Design the floor that a quadcopter's battery stands on; we need 200 a year. Measured from the craft's centre (x across, y to the tail), it lies between side plates 85 mm apart and between y -92 and 99.5. Three 6 mm cross ribs support it at y -86, 4 and 72, with M3 screws at x ±28. The 1.35 kg pack, 66 x 132 mm and centred at y 20, rests on pads above the two rear ribs and pulls up to 3 g. The pads lie in a plastic battery tray on the floor; the tray takes the heads of the four rear screws, and gets the same hatches as the floor. A 20 mm strap goes round the pack and under the floor at y 38. A battery connector with a 21 x 10 mm shell comes up at (0, -73), with M2.5 threads at x ±15. With the pack out, fingers must reach plugs below at (±31, -61) and (±16, -24) and round a 52 mm square board centred at y 38. Arm leads also come down at the tail, near y 91.

At 3 g the pack weighs 40 N, but its pads stand right over two ribs, so the floor between them hardly bends. When it pulls upward, it hangs on the strap, midway between those ribs: 20 N at each side on a span of 68 mm makes 340 N mm. Between hatch and edge, the strap's slot leaves 12.7 mm of the sheet's width, so at 2 mm thickness the stress is about 40 MPa, and phenolic laminate bears about 100. A 2 mm phenolic laminate sheet is enough; it is light, doesn't conduct beside battery plugs, and can be routed and drilled without tooling.

The sheet is 84.6 mm wide, which leaves 0.2 mm to each side plate, and runs from y -90 to 99. Two hatches give access to the plugs: 64 x 38 mm at y -22 and 52 x 54 mm at y 38. The 14 mm strip between them lies on the middle rib. Two openings of 16 x 30 mm reach the front arm plugs, and two of 30 x 9 mm pass the rear leads. The strap slots are 3.6 x 23 mm, at the pack's edges. The connector's window is 1 mm larger than its shell each way, and its screw holes are 2.9 mm.

CAD program (CadQuery, mm):

```python
"""Deck. Upper frame plate, with ways for the wires and slots for the strap."""

import cadquery as cq

M25_CLEAR = 2.9
M3_CLOSE = 3.2
FLANK = 44
SIDE_T = 1.5
DECK_T = 2
INSIDE = FLANK - SIDE_T
RIB_Y = (4, 72)
NOSE_RIB_Y = -86
SPACER_X = 28
TRAY_Y = (-90, 99)
HATCHES = [(0, -22, 64, 38), (0, 38, 52, 54)]  # in deck and battery tray, over the plugs of power board and flight computer
BATTERY = (66, 132, 74)
STRAP = (20, 1.2)
STRAP_Y = 38
PLUG_AT = (0, -73)
PLUG = (21, 10)
PLUG_SCREW = 15
SIDES = (-1, 1)


def pairs(*spots):
    return [(side * s[0], *s[1:]) for s in spots for side in SIDES]


def plate(x, y, width, length, radius):
    """A plate of the deck's thickness with rounded corners, centred on (x, y)."""
    return (
        cq.Workplane("XY")
        .center(x, y)
        .rect(width, length)
        .extrude(DECK_T)
        .edges("|Z")
        .fillet(radius)
    )


SPACER_SPOTS = pairs(*[(SPACER_X, y) for y in (NOSE_RIB_Y, *RIB_Y)])


def windows(body, spots, radius=3):
    """Cuts rounded windows (x, y, width, length)."""
    for x, y, width, length in spots:
        body = body.cut(plate(x, y, width, length, min(radius, width / 2 - 0.1, length / 2 - 0.1)))
    return body


STRAP_X = BATTERY[0] / 2 + STRAP[1] / 2

part = plate(0, (TRAY_Y[0] + TRAY_Y[1]) / 2, 2 * (INSIDE - 0.2), TRAY_Y[1] - TRAY_Y[0], 2)
part = windows(part, [*pairs((29, -65, 16, 30), (STRAP_X, STRAP_Y, 3.6, STRAP[0] + 3), (22, 91, 30, 9)), *HATCHES])
part = windows(part, [(*PLUG_AT, PLUG[0] + 1, PLUG[1] + 1)], 1.6)
part = (
    part.faces(">Z")
    .workplane(origin=(0, 0, DECK_T))
    .pushPoints(SPACER_SPOTS)
    .hole(M3_CLOSE)
    .faces(">Z")
    .workplane(origin=(0, 0, DECK_T))
    .pushPoints(pairs((PLUG_SCREW, PLUG_AT[1])))
    .hole(M25_CLEAR)
)

result = part
```
